Under the roof of a 200 °C oven, a frame with two glass panes is pressed up against a seal, and users lower it between jobs to wipe the panes. This part carries the frame and swings down with it by 25°, where it must stop by itself.

From the laser beam's axis, with + towards the rear: the frame is 120 mm wide, runs from −140 to +60, and its underside lies 9 mm below the ceiling. It has two 6 mm pegs underneath, at −70, 40 mm to each side. The hinge is 50 mm long, with 6 mm knuckles and its axis at +86, 12 mm below the ceiling; its leaf has two holes for M3, 30 mm apart and 10.5 mm in front of the axis; a hand screw M4 at −152 holds the front. The seal pushes down with 160 N over the frame. Sight lines need an 86 mm square at 0, 50 × 34 mm at −70 and 50 × 32 mm at −114. The oven's front wall is at −175.5. Yearly number: 1,500.

Three large openings leave little metal, so the narrowest section decides. Beside the beam's opening, a plate 140 mm wide keeps 54 mm. The 160 N seal force, held at the hinge and the hand screw, bends it there with about 5,500 N mm. In 3 mm 304 stainless that gives 5,500 / (54 × 9 / 6) = 68 MPa, about half its yield at 200 °C, without counting the frame's help.

It is a flat laser-cut plate, passivated. Holes of 6.3 mm locate the frame's pegs, so the frame lifts out once the tray is down. The hinge leaf goes on two pressed-in M3 studs, flush underneath.

The stop costs nothing. Two tails run past the hinge on either side of a 54 mm notch. As the front drops, they rise, and at 22 mm long they meet the ceiling at 25°: (9 + 0.3) / sin 25° = 22 mm.

CAD program (CadQuery, mm):

```python
"""Cassette tray. Heights count up from the oven's floor, 205 mm below its ceiling."""

from math import cos, radians, sin
import cadquery as cq

GAP = 0.5  # between the notch and the hinge's knuckles
HINGE_L = 50
KNUCKLE_R = 3
LEAF_HOLE = 10.5
LEAF_PITCH = 30
OVEN_REAR = 140
OVEN_H = 205
CASSETTE_Z = (196, 203)
BEAM_HOLE, SENSOR_Y, CAMERA_Y, THUMB_Y, TRAY_AXIS_Y, TRAY_DROP = 86, -70, -114, -152, 86, 25
TRAY_W, TRAY_T = 140, 3
CLEARANCE = {2: 2.4, 3: 3.4, 4: 4.5}
STUD_D = 3


def about(middle, width):
    return middle - width / 2, middle + width / 2


def block(width, y, radius=0):
    """A block as thick as the tray, centred across it, with its upright edges rounded."""
    body = (
        cq.Workplane("XY", origin=(0, sum(y) / 2, CASSETTE_Z[0] - TRAY_T))
        .rect(width, y[1] - y[0])
        .extrude(TRAY_T)
    )
    return body.edges("|Z").fillet(radius) if radius else body


def sight_lines(body):
    """Ways for the beam, the infrared sensor and the camera."""
    return (
        body.cut(block(BEAM_HOLE, about(0, BEAM_HOLE), 6))
        .cut(block(50, about(SENSOR_Y, 34), 12))
        .cut(block(50, about(CAMERA_Y, 32), 6))
    )


drop = radians(TRAY_DROP)
tail = (OVEN_H - CASSETTE_Z[0] + KNUCKLE_R * (1 - cos(drop))) / sin(drop)  # the tails meet the ceiling when the tray hangs

tray = block(TRAY_W, (THUMB_Y - 10, TRAY_AXIS_Y + tail), 3)
tray = tray.cut(block(HINGE_L + 4, (TRAY_AXIS_Y - KNUCKLE_R - GAP, OVEN_REAR)))
tray = sight_lines(tray)
tray = (
    tray.faces(">Z")
    .workplane(origin=(0, 0, CASSETTE_Z[0]))
    .pushPoints([(0, THUMB_Y)])
    .hole(CLEARANCE[4])
    .faces(">Z")
    .workplane(origin=(0, 0, CASSETTE_Z[0]))
    .pushPoints([(x, SENSOR_Y) for x in about(0, 80)])
    .hole(6.3)
    .faces(">Z")
    .workplane(origin=(0, 0, CASSETTE_Z[0]))
    .pushPoints([(x, TRAY_AXIS_Y - LEAF_HOLE) for x in about(0, LEAF_PITCH)])
    .hole(STUD_D)
)

result = tray
```
